The forearm of our manipulator is a 70 mm square aluminium tube with a 3 mm wall. Two 14 mm aluminium fork plates grip it from either side and carry it to the elbow. Thin tube can't take that clamping or the torque by itself, so it needs a core.

Measure from the tube's elbow end. The plates lie flat on the tube from 14 to 100 mm, over 64 mm of its height. A camera bracket sits on a third side, with two M5 screws 18 mm apart across the tube, 54 mm from the end. The tube's inside corners are rounded.

The elbow's peak torque is 420 N m; assume that one plate may have to take all of it. Keep it light, because the elbow lifts it. Damp, outdoors, 40 pieces a year.

The core has to stop the tube from crushing and give screws and pins something solid. It is a milled 6061 block, 63.8 mm square and 102 mm long, bonded into the 64 mm bore. Its long edges are relieved by 2 mm so that the tube's corner radii don't hold it off the walls.

Each plate gets four M6 threads, 60 mm apart along the tube and 44 across, to clamp it. Two Ø8 dowel holes carry the torque. They lie diagonally, √(28² + 44²) = 52 mm apart, so 420 N m puts 420 / 0.052 = 8.1 kN on each pin. With 15 mm of pin in the block, that is 8,100 / (8 × 15) = 67 MPa, well within 6061.

A pocket of 90 × 28 mm goes through from plate to plate and saves 0.4 kg of 1.1. It leaves side walls of 18 mm, with 5 mm of metal between pocket and screws, and the camera's two M5 threads run through one of them.

CAD program (CadQuery, mm):

```python
"""Knee block. x runs along the tube, whose elbow end lies at x = 98; the plates lie on the two z faces, and the camera bracket on the -y side."""

import cadquery as cq

BRACKET_SCREWS = (-9, 9)
DOWEL = 8
KNEE_DOWELS = [(141, 22), (169, -22)]
PLUG_RELIEF = 2
FORE_TUBE = 70
FORE_WALL = 3
FORE_FROM = 98
KNEE_SCREWS, KNEE_LENGTH = [(x, y) for x in (125, 185) for y in (-22, 22)], 102
ARM_CAMERA_X = 152

PLUG = FORE_TUBE / 2 - FORE_WALL - 0.1
MIDDLE = (FORE_FROM + KNEE_LENGTH / 2, 0, 0)

block = cq.Workplane("XY", origin=MIDDLE).box(KNEE_LENGTH, 2 * PLUG, 2 * PLUG).edges("|Z").fillet(2)
window = cq.Workplane("XY", origin=MIDDLE).box(KNEE_LENGTH - 12, 28, 2 * PLUG).edges("|Z").fillet(9)

screws_top = cq.Workplane("XY", origin=(0, 0, PLUG)).pushPoints(KNEE_SCREWS).circle(6 / 2).extrude(-20)
screws_bottom = cq.Workplane("XY", origin=(0, 0, -PLUG)).pushPoints(KNEE_SCREWS).circle(6 / 2).extrude(20)
dowels = cq.Workplane("XY").pushPoints(KNEE_DOWELS).circle(DOWEL / 2).extrude(PLUG, both=True)

# relief along the four long edges
relief = (
    cq.Workplane("YZ", origin=(FORE_FROM, 0, 0))
    .rect(2 * PLUG, 2 * PLUG, forConstruction=True)
    .vertices()
    .rect(2 * PLUG_RELIEF, 2 * PLUG_RELIEF)
    .extrude(KNEE_LENGTH)
)

# camera bracket screws, from the -y side into the window
bracket_screws = (
    cq.Workplane("XZ", origin=(ARM_CAMERA_X, -PLUG, 0))
    .pushPoints([(0, z) for z in BRACKET_SCREWS])
    .circle(5 / 2)
    .extrude(-(PLUG - 14))
)

result = (
    block.cut(window)
    .cut(screws_top)
    .cut(screws_bottom)
    .cut(dowels)
    .cut(relief)
    .cut(bracket_screws)
)
```
